- Closes one end of a boom's 40 mm pivot pin and stops the pin from creeping out sideways.
- The pin's end is flush with the outside of the plate that holds it, and has a central M12 thread.
- A keeper at the pin's other end already stops it turning, so only light end loads arise.
- People work beside it: nothing should catch on sleeves or hoses.
- Outdoors; removed with a hex key when the bushes are changed.
- 150 a year.

A round washer with one countersunk screw does everything asked. At 52 mm it overlaps the plate by 6 mm all round the pin, so the pin can't pass.

The screw head sets the thickness. An M12 countersunk head is 26.9 mm wide and needs 6.7 mm of depth over a 13.5 mm hole. In 8 mm it sinks flush and leaves a short straight land below. The outer rim has a 1 mm chamfer, so nothing catches.

It is turned and parted from bar in one chucking. The load is light, so free-cutting steel is strong enough and quick to machine. Zinc plating keeps off rust.

CAD program (build123d, mm):

```python
"""Pivot cap."""

from functools import cache
from build123d import *

CLEAR = {3: 3.2, 4: 4.5, 5: 5.5, 6: 6.6, 8: 9, 10: 11, 12: 13.5, 16: 17.5}  # ISO 273 medium, but fine for M3
SINK = 2.24  # head of ISO 10642, in diameters
CAPS = {40: (52, 8, 12), 35: (42, 7, 10), 30: (42, 7, 10), 25: (36, 7, 10)}
BASE = (Align.CENTER, Align.CENTER, Align.MIN)


def cap(diameter, thickness, screw):
    with BuildPart() as part:
        Cylinder(diameter / 2, thickness, align=BASE)
        chamfer(part.edges().sort_by(Axis.Z)[-1], 1)
        with Locations((0, 0, thickness)):
            CounterSinkHole(CLEAR[screw] / 2, screw * SINK / 2, counter_sink_angle=90)
    return part.part


@cache
def make_pivot_cap():
    return cap(*CAPS[40])


result = make_pivot_cap()
```
